The window of a vacuum oven is a heavy glass pane in a thin stainless frame. Metal must not touch the glass, and the two grow at different rates. This part goes between them.

Datum: the pane's centre.

- Pane: soda-lime glass, 296 mm square, corners cut off by 30 mm, 2.6 kg, upright.
- Frame: same outline, 1 mm thick, with an opening 246 mm square with 10 mm corner radii. The part must not show inside it.
- Screw heads of 7.6 mm at x = 137, y = ±44.5 mm pass through 9 mm holes in the frame. At the end of the pane's travel they stand 0.2 mm beyond the frame's glass side.
- The frame pushes the pane with 41 N, and also carries its weight.
- Temperature: up to 220 °C.
- Space between frame and glass: 1 mm.
- 400 ovens a year, one in each.

At 220 °C few soft materials last; silicone does. The part is flat, so it is cut from 1 mm sheet on a steel-rule die, which is cheap enough to make for one shape.

It covers the whole frame: 296 mm square outside with clipped corners, 246 mm inside, a border 25 mm wide. That spreads the 41 N over about 25,000 mm², under 0.002 MPa. Bonded on both faces with silicone adhesive, it also carries the pane's 26 N in shear, at about 0.001 MPa.

The stainless frame grows more than the glass. From the centre to a cut corner the difference is 188 × 8 × 10⁻⁶ × 200 = 0.3 mm. The 1 mm of rubber takes this as a shear of about 0.3.

Two 9 mm holes match the frame's, so the screw heads can't press on the cushion.

The part in CadQuery (millimetres):

```python
"""Glass cushion."""

import cadquery as cq

WINDOW_R = 10
PANE = 296
PANE_CLIP = 30
CARRIER_OPEN = 246
CUSHION_T = 1
HEAD_ROOM = 9
HANDLE_X = 137
HANDLE_PITCH = 89
HANDLE_HOLES = [(HANDLE_X, k * HANDLE_PITCH / 2) for k in (-1, 1)]


def rounded(w, h, r, t):
    return cq.Workplane("XY").rect(w, h).extrude(t).edges("|Z").fillet(r)


def clipped(side, clip, t):
    """A square, its corners clipped like the pane's."""
    return cq.Workplane("XY").rect(side, side).extrude(t).edges("|Z").chamfer(clip)


def border(t):
    """A layer that lies under the edge of the glass."""
    return (
        clipped(PANE, PANE_CLIP, t)
        .cut(rounded(CARRIER_OPEN, CARRIER_OPEN, WINDOW_R, t))
        .pushPoints(HANDLE_HOLES)
        .circle(HEAD_ROOM / 2)
        .cutBlind(t)
    )


cushion = border(CUSHION_T)

result = cushion
```
